- Job: turn a crank's motion into the swing of a toy robot's left leg, and carry that leg.
- Datum: hip axis at the robot's middle plane; x back, y up, z outward.
- Hip rod: 3.5 mm steel on the axis. The gearbox's boss ends at z 11.1; the rod's retainer starts at z 22.7.
- Crank pin: 2.6 mm, from z 11 to 13.6, circling at 2.8 mm radius about y 14.
- Thigh: sockets of 6.9 mm on the hip axis and 4.8 mm at x −7, with floors at z 22.6. A 2.3 mm tapping screw enters 5.2 mm at x −7.
- The body's side wall lies between bar and thigh. Its window leaves 3.8 mm above and below the hip axis.
- Crank pin force: 9 N sideways in use, up to 22 N for moments when a child holds the leg. The rod takes the leg's weight.
- 200,000 a year, indoors.

The crank is inside the body wall and the thigh outside, so the bar is a flat plate with two posts that reach through the window.

The plate is 2 mm thick and 6.4 mm wide. Its slot is 2.8 mm wide with 6 mm between its end centres, against the pin's 5.6 mm of travel, so the pin never strikes an end. With the pin at its highest, 22 N bends the slot's two sides, each 1.8 × 2 mm and 6 mm long: 11 × 3 / 1.08 = 31 MPa, and near 40 MPa with the pull and push in them. That is close to the limit of ABS, so a held leg needs a test; in use it is less than half. One moulding replaces a lever, a hub and a key.

The 6.8 mm hub runs along the rod for 11.4 mm and limits the leg's wobble. Its bore widens with the draft, from 3.65 mm within the plate to 3.87 mm at the outer end, so the leg can still tilt about 1.4° each way. At the sole, 85 mm below the axis, that is 2 mm. The second post, 4.6 mm, stands 7 mm ahead. Together they pass the torque to the thigh's sockets, so the screw only holds the leg on. At full swing the front post moves 1.4 mm up or down and still clears the window.

CAD program (CadQuery, mm):

```python
"""Left leg bar."""

import math
import cadquery as cq

WALL = 1.4
CORE_DRAFT = 0.6  # degrees, of the posts and their holes
FAR = 30  # carries the rod's bore out past the hub's end
RUN, PLAY = 0.15, 0.2  # running play at shafts and journals, and between other mouldings
PILOT_D = 1.9
BOSS_D = 4.6
ROD_D = 3.5
LEAD_IN = 0.3
LEG_X = 24
CRANK_RISE, THROW = 14, 2.8
THIGH_SCREW = (-7, 0)
HUB_D, HUB_END = 6.8, LEG_X - WALL
CRANKSHAFT_END = 10
CRANK_PIN_D = 2.6
CRANK_OUT = CRANKSHAFT_END + 1
BAR_IN, BAR_T, BAR_W = CRANK_OUT + PLAY, 2, 6.4


def rod(x, y, z0, z1, d, draft):
    """A round along Z, d across at z0; it narrows toward z1 by the draft."""
    long = abs(z1 - z0)
    end_r = d / 2 - long * math.tan(math.radians(draft))
    return cq.Solid.makeCone(d / 2, end_r, long, cq.Vector(x, y, z0), cq.Vector(0, 0, z1 - z0))


def make_left_leg_bar():
    """About the hip axis, with Z out from the robot's middle."""
    plane = cq.Workplane("XY", origin=(0, 0, BAR_IN))
    crank_arm = CRANK_RISE + THROW
    thigh_arm = abs(THIGH_SCREW[0])

    bar = (
        plane.center(0, crank_arm / 2).slot2D(crank_arm + BAR_W, BAR_W, 90).extrude(BAR_T)
        .union(plane.circle(HUB_D / 2 + 0.5).extrude(BAR_T))
        .union(
            plane.center(THIGH_SCREW[0] / 2, 0)
            .slot2D(thigh_arm + BOSS_D + 0.6, BOSS_D + 0.6)
            .extrude(BAR_T)
        )
        .cut(
            plane.center(0, CRANK_RISE)
            .slot2D(2 * THROW + 0.4 + CRANK_PIN_D + PLAY, CRANK_PIN_D + PLAY, 90)
            .extrude(BAR_T)
        )
    )
    bar = (
        bar.union(rod(0, 0, HUB_END, BAR_IN + 1, HUB_D, -CORE_DRAFT))
        .union(rod(*THIGH_SCREW, HUB_END, BAR_IN + 1, BOSS_D, -CORE_DRAFT))
        .faces(">Z").edges().chamfer(LEAD_IN)
    )
    for z in (0, FAR):
        bar = bar.cut(rod(0, 0, BAR_IN + BAR_T / 2, z, ROD_D + RUN, -CORE_DRAFT))
    return bar.cut(rod(*THIGH_SCREW, HUB_END, BAR_IN + WALL, PILOT_D, CORE_DRAFT))


result = make_left_leg_bar()
```
